The thigh block of a prosthetic knee is moulded in glass-filled plastic. Its nose needs a hard insert that a steel hook can catch and that rubber stops can hit. The datum is the knee's axis, with the knee straight.

- The edge that the hook catches lies 38.7 mm ahead and 6 mm below. The hook is 18.6 mm wide, reaches 3.7 mm past the edge, and its face falls forward at 21°. The knee turns by about 2° before they bear.
- Heel load: 2.4 kN down onto this part.
- As the knee straightens, the insert's back pushes the hook aside.
- A rubber block, 7.5 × 24 mm, stands 47.2 mm ahead, with its top 11 mm below the axis. A 5 mm rubber cord, 40 mm ahead, has its top 15 mm below and should be squeezed by 1.5 mm.
- The block's side walls lie from 13.9 to 18.5 mm each side of the middle; its front wall starts 49 mm ahead.
- 1,500 a year, for salt water.

The top slopes at 23°: 21° to match the hook, plus the 2° that the knee turns before they bear. The edge keeps a radius of only 0.4 mm, so little of the 3.7 mm overlap is lost.

The upright back slides the hook aside and runs down to 16.5 mm below the axis, where its foot squeezes the cord by 1.5 mm. Ahead of it the underside is flat at 11 mm below and meets the rubber block.

The load leaves through a lug at each end, 14 × 5 mm with round ends, which passes through the side wall: 2,440 / (2 × 14 × 4.6) = 19 MPa on the plastic. The front lip reaches 1.5 mm into the front wall.

Steel slides on steel here at each step, so the insert must be hard. Hardened 420 would be, but it pits and rusts in salt water, so the insert is 17-4PH, aged to about 35 HRC. This resists salt far better, but can still pit where seawater stands, so the knee should be rinsed in fresh water after the sea. It also scuffs more readily than 420, so its back and top are kept greased, with a grease that doesn't swell the rubber stops: mineral grease would, if they are EPDM. The hook meets the same water, and its designer is asked for the same steel. A bar with lugs, ramp and lip is slow to mill but easy to cast in wax, with its parting through the lugs.

The part in build123d (millimetres):

```python
"""Striker."""

import functools
import math
from build123d import *

DRAFT = 0.7
HOOK_X = 42.4
STEP = (38.7, 142)
HOOK_RAKE = 21  # the hook's face falls forward, so that the pull draws the hook in over the step
STEP_RAKE = HOOK_RAKE + 2  # the step lies flat on the hook once the knee has taken up its play
THIGH_Y = 18.5
NOSE_WINDOW_X = 49  # the block's front wall starts here
STRIKER_Y, STRIKER_FRONT_X, STRIKER_Z = 13.9, 50.5, (131.5, 137, 144)  # a bar of 17-4PH steel, aged to about 35 HRC and moulded in, is the step and the bumper's anvil; heights of its ramp's end, its underside and its front lip
STRIKER_LUG, STRIKER_LUG_AT, STRIKER_LUG_Y = (14, 5), (42.5, 139.5), (10.4, 11.6)  # its ends pass through the side walls


def tan(degrees):
    return math.tan(math.radians(degrees))


def upward(z):
    return Plane.XY.offset(z)


def outward(at, side, y=0):
    """A plane on the lateral axis through at, y from the middle, facing out on that side."""
    return Plane((at[0], side * y, at[1]), (1, 0, 0), (0, side, 0))


def on_step(x, rake, above=0):
    """The point at x of a face that is raked so from the step's edge, or from so far above it."""
    return (x, STEP[1] + above - (x - STEP[0]) * tan(rake))


def outline(*corners):
    """A polygon; a third number rounds that corner."""
    area = sum(a[0] * b[1] - b[0] * a[1] for a, b in zip(corners, corners[1:] + corners[:1]))
    with BuildSketch() as sketch:
        Polygon(*[c[:2] for c in (corners if area > 0 else corners[::-1])], align=None)
        for c in corners:
            if len(c) > 2:
                fillet(sketch.vertices().sort_by_distance((c[0], c[1], 0))[0], c[2])
    return sketch.sketch


def top_view(*half):
    """An outline in (x, y) from its half."""
    return outline(*half, *[(c[0], -c[1], *c[2:]) for c in reversed(half) if c[1]])


def drafted(sketch, plane, depth, angle=DRAFT):
    """The sketch drawn out from the plane, narrowing by the draft."""
    with BuildPart() as prism:
        for face in sketch.faces():
            extrude(face, depth, dir=(0, 0, 1), taper=angle)
    return prism.part.moved(plane.location)


def across(sketch, half=50):
    """An outline in (x, z) drawn out to both sides."""
    return drafted(sketch, Plane.XZ.offset(-half), 2 * half, 0)


@functools.cache
def make_striker():
    """x is forward, y across, z up; the knee's axis lies at x = 0, z = 148. Its back is the ramp that pushes the hook aside, its top the step; the bumpers meet its underside."""
    (x, z), (ramp_end, under, lip), (root, inner) = STEP, STRIKER_Z, STRIKER_LUG_Y
    section = outline((x, z, 0.4), (x, ramp_end, 1), (x + 2.8, ramp_end, 0.6), (x + 4, under, 1), (STRIKER_FRONT_X, under), (STRIKER_FRONT_X, lip, 0.8),
                      (NOSE_WINDOW_X - 2, lip, 0.8), (*on_step(HOOK_X + 2.5, STEP_RAKE), 1.5))
    with BuildPart() as striker:
        for side in (1, -1):
            with BuildSketch(outward(STRIKER_LUG_AT, side, root - 0.2)):
                SlotOverall(*STRIKER_LUG)
            extrude(amount=THIGH_Y - root + 0.2)
        add(drafted(top_view((x - 10, inner), (x, inner, inner - root)), upward(ramp_end), lip - ramp_end, 0), mode=Mode.SUBTRACT)
        add(across(section, STRIKER_Y))
    return striker.part


result = make_striker()
```
